We need 2,000 a year of the small top housing on a robot mower's front deck; it covers a satellite and phone module and the top of a gearmotor, in sun, rain and hose water. In mm from the ground under the rear axle (x back, z up), a plate closes it from below, with its top at z 307.5. A kerb on that plate, 181 x 120 outside and narrowing to 83 at the front over its first 30 mm (measured to sharp corners), rises to z 310 and carries a 2 mm O-ring cord round it. Four 3.5 thread-forming screws, each with a sealing O-ring under its head, come up through the kerb's level at (-240, ±56) and (-132, ±56). The motor is 37 across at x -265 and reaches z 325; the module, 44 x 54, lies at x -178 and must see the sky. A trim panel, 116 x 66, is glued on top.

The module must receive through the roof, which rules out metal. ASA lets radio through and stands sunlight, and moulding suits a shell with bosses. The wall is 3 mm.

The rim follows the kerb's outline, 191 x 130 mm outside. Its inner face stands about 1.6 mm off the kerb, so the 2 mm cord is squeezed by nearly a fifth all round. The seal works sideways and doesn't depend on how hard the screws pull.

Four 7.4 mm bosses come down to z 310 and meet the plate's bosses. The screws enter from below, so no hole shows on top or faces the rain. Their holes lead inside the cord, so the O-rings under their heads must keep hose water out.

The roof rises in two steps to z 353: a low shoulder, then a crown that clears the motor and its leads. The crown has a flat recess with 0.2 mm of room round the glued panel, and fine ribs on its flanks. The recess's two front corners are rounded to 16 mm: at 5 mm, like the rear ones, they would run out through the crown's rounded edge, and the panel would overhang by about 0.6 mm. The panel's designer is asked to round its front corners to 16 mm too. Everything draws straight down, so the mould needs no slides. A web 6 mm wide joins each boss to the side wall from z 311 up, 1 mm clear of the kerb. Without it, the mould's core between them would thin from 1.9 mm of steel to 0.7 at the front pair and 0.5 at the rear, which wouldn't last; beside the web at least 2 mm is left. The web may leave a faint sink mark outside.

The part in CadQuery (millimetres):

```python
"""Pod."""

import math
import cadquery as cq

SIDES = (-1, 1)  # left, right
WALL = 3  # the shell
THIN = 2.5  # from the shell's rim up to the top of the plate that closes it
DRAFT = math.tan(math.radians(1.5))
PIN_DRAFT = math.tan(math.radians(0.7))  # bosses, ribs and bores
LEAST_DRAFT = math.tan(math.radians(0.55))
COVE = WALL / 2
PILOT = {2.9: 2.3, 3.5: 2.8, 4.2: 3.3, 4.8: 3.8}


def both(half):
    """A plan from its left half, which runs from nose to tail."""
    return [*half, *[(x, -y, *r) for x, y, *r in reversed(half) if y]]


def pairs(*spots):
    return [(x, side * y) for x, y in spots for side in SIDES]


def oblong(x0, x1, y0, y1, r=0):
    return [(x0, y0, r), (x1, y0, r), (x1, y1, r), (x0, y1, r)]


def outline(corners, z=0, inset=0):
    """A closed wire through corners (x, y, radius), moved inward by inset."""
    spots = [cq.Vector(c[0], c[1], 0) for c in corners]
    hand = math.copysign(1, sum(a.cross(b).z for a, b in zip(spots, spots[1:] + spots[:1])))
    runs = []
    for k, corner in enumerate(corners):
        into = (spots[k] - spots[k - 1]).normalized()
        out = (spots[(k + 1) % len(spots)] - spots[k]).normalized()
        turn = math.atan2(into.cross(out).z, into.dot(out))
        left = cq.Vector(-into.y - out.y, into.x + out.x, 0).normalized()
        tip = spots[k] + left * (hand * inset / math.cos(turn / 2))
        if len(corner) > 2 and corner[2]:
            r = max(corner[2] - inset * hand * math.copysign(1, turn), 0.3)
            leg = r * abs(math.tan(turn / 2))
            runs.append((tip - into * leg, tip + left * math.copysign(r / math.cos(turn / 2) - r, turn), tip + out * leg))
        else:
            runs.append((tip,))
    path = cq.Workplane(origin=(0, 0, z)).moveTo(runs[0][0].x, runs[0][0].y)
    for run, after in zip(runs, runs[1:] + runs[:1]):
        if len(run) == 3:
            path = path.threePointArc((run[1].x, run[1].y), (run[2].x, run[2].y))
        path = path.lineTo(after[0].x, after[0].y)
    return path.close().val()


def tier(plan, *levels):
    """A drafted body on a plan, through levels (z, inset)."""
    return cq.Workplane(obj=cq.Solid.makeLoft([outline(plan, z, inset) for z, inset in levels], True))


def drafted(plan, root, tip, slope=DRAFT, inset=0):
    """A plan at the height root, which narrows toward the height tip."""
    return tier(plan, *sorted([(root, inset), (tip, inset + slope * abs(tip - root))]))


def post(d, tip, root, at=(0, 0), slope=PIN_DRAFT):
    """A boss or a core pin: d across at the height tip, and wider toward its root."""
    high = abs(root - tip)
    return cq.Workplane(
        obj=cq.Solid.makeCone(d / 2, d / 2 + slope * high, high, cq.Vector(*at, tip), cq.Vector(0, 0, math.copysign(1, root - tip)))
    )


def pilot(screw, mouth, end, at=(0, 0)):
    """The hole for a thread-forming screw."""
    return post(PILOT[screw] - 2 * LEAST_DRAFT * abs(end - mouth), end, mouth, at, LEAST_DRAFT)


POD_Z = 305
POD_TOP = 353
POD_PLAN = both([(-303, -44, 14), (-270, -65, 50), (-112, -65, 16)])
POD_SHOULDER = [(-320, 325), (-220, 334), (-100, 337)]
CROWN_PLAN = both([(-284, -42, 24), (-240, -58, 90), (-118, -58, 26)])
INSERT_PLAN = both([(-256, -33, 16), (-140, -33, 5)])  # its front corners stay clear of the crown's rounded edge


def under(line, t=0):
    """All that lies under an arc through three points (x, z), lowered by t."""
    start, middle, end = [(x, z - t) for x, z in line]
    return (
        cq.Workplane("XZ", origin=(0, 260, 0))
        .moveTo(*start)
        .threePointArc(middle, end)
        .lineTo(end[0], 100)
        .lineTo(start[0], 100)
        .close()
        .extrude(520)
    )


def crown_form(t=0):
    return tier(CROWN_PLAN, (322, t * 1.2 - 4), (POD_TOP - t, t * 1.2 + 20 - t * 0.75))


def pod_form(t=0):
    body = drafted(POD_PLAN, POD_Z - t, 345, 2 * DRAFT, t).intersect(under(POD_SHOULDER, t))
    body = body.faces(">Z").edges().fillet(5 - t)
    return body.union(crown_form(t).faces(">Z").edges().fillet(5 - t))


SCAR = 0.8  # room for what is left of a gate
POD_SCREWS = pairs((-240, 56), (-132, 56))
NECK_DECK = POD_Z + THIN
KERB_Z = NECK_DECK + 2.5
NECK_GATE = (POD_PLAN[2][0] - WALL - 0.4, 20)  # the closing plate's gate; the pod has a pocket for its scar, under the O-ring
INSERT_Z = POD_TOP - 0.6
INSERT_SPRUE = (-184, 0)  # the trim panel's sprue; the pod has a dimple for its scar
POD_RIBS, POD_RIB_Z, POD_RIB_HIGH = range(-246, -141, 8), (328, 347), 0.7  # on both flanks of the crown

# the crown stands in a hole of the shoulder face, and a cove runs round its foot
pod = pod_form()
shoulder = next(f for f in pod.faces().vals() if f.innerWires())
pod = pod.newObject(shoulder.innerWires()[0].Edges()).fillet(COVE)

ribs = cq.Compound.makeCompound([drafted(oblong(x - 2.4, x + 2.4, -62, 62), *POD_RIB_Z, 2 * DRAFT).val() for x in POD_RIBS])
pod = pod.union(cq.Workplane(obj=ribs).intersect(crown_form(-POD_RIB_HIGH)))
pod = pod.cut(pod_form(WALL))

mid_wall = pod_form(WALL / 2)
for x, y in POD_SCREWS:
    boss = post(7.4, KERB_Z, POD_TOP, (x, y))
    # webs join the bosses to the wall, clear of the kerb
    web = drafted(oblong(x - 3, x + 3, y, math.copysign(64, y)), KERB_Z + 1, POD_TOP, -PIN_DRAFT)
    pod = pod.union(boss.union(web).intersect(mid_wall))

pod = (
    pod.cut(drafted(INSERT_PLAN, INSERT_Z, POD_TOP + 1, -DRAFT, -0.2))
    .cut(cq.Workplane(origin=(*INSERT_SPRUE, INSERT_Z - 0.4)).circle(3).extrude(0.4))
    .cut(drafted(oblong(-2, SCAR, -4, 4, 1), POD_Z - 1, NECK_DECK - 0.1).translate((*NECK_GATE, 0)))
)
for s in POD_SCREWS:
    pod = pod.cut(pilot(3.5, KERB_Z, KERB_Z + (20 if s[0] < -200 else 24), s))

result = pod
```
